At each end of a gripper's stroke, a ring like this stops the piston before metal meets metal. It sits on a round seat 28.4 mm in diameter that rises 2 mm from the piston's face, with a groove at the seat's root 25 mm in diameter and 1.2 mm wide, and it lands on a flat end face inside a 40 mm bore, where at one end an air hole's countersink spans radii of 11.25 to 18.75 mm and must not be shut. The piston pushes with up to 880 N in greased air, a hard stop brings an estimated 1.6 J, and at two a gripper the need is 600 a year.

The ring has to give under shock and stay on its seat without glue. I take polyurethane of 90 Shore A and turn it, since the shape is simple and 600 a year doesn't justify a mould.

It is 3 mm thick on a 2 mm seat, so 1 mm stands proud to take the blow. The 28 mm bore stretches by 0.4 mm over the seat. An inward foot, 25.5 mm in bore and 1.1 mm thick, snaps into the groove behind the seat's lip and keeps the ring from working off.

The outside diameter is 36 mm, and about 36.3 mm once the ring is stretched over its seat. That leaves some 0.6 mm of the countersink open beyond the ring, so air can still enter. The landing face has π/4 × (36² − 28²) = 402 mm². Some 28 mm² of it lie over the countersink without support, so the steady 880 N presses the rest with 880 / 374 = 2.35 MPa; the hard stop needs a test.

The model, in FreeCAD:

```python
"""Bumper. Polyurethane of 90 Shore A; its foot stands on Z = 0."""

import FreeCAD as App
import Part
from FreeCAD import Vector

BUMPER_BORE, BUMPER_D, BUMPER_T = 28, 36, 3                             # one at each end of the piston
BUMPER_FOOT_D, BUMPER_FOOT_T = 25.5, 1.1    # an inward rim, which lies behind the seat's lip and keeps the bumper on


bumper = Part.makeCylinder(BUMPER_D / 2, BUMPER_T)
bumper = bumper.cut(Part.makeCylinder(BUMPER_FOOT_D / 2, BUMPER_T))
bumper = bumper.cut(Part.makeCylinder(BUMPER_BORE / 2, BUMPER_T - BUMPER_FOOT_T, Vector(0, 0, BUMPER_FOOT_T)))

result = bumper.removeSplitter()
Part.show(result)
```
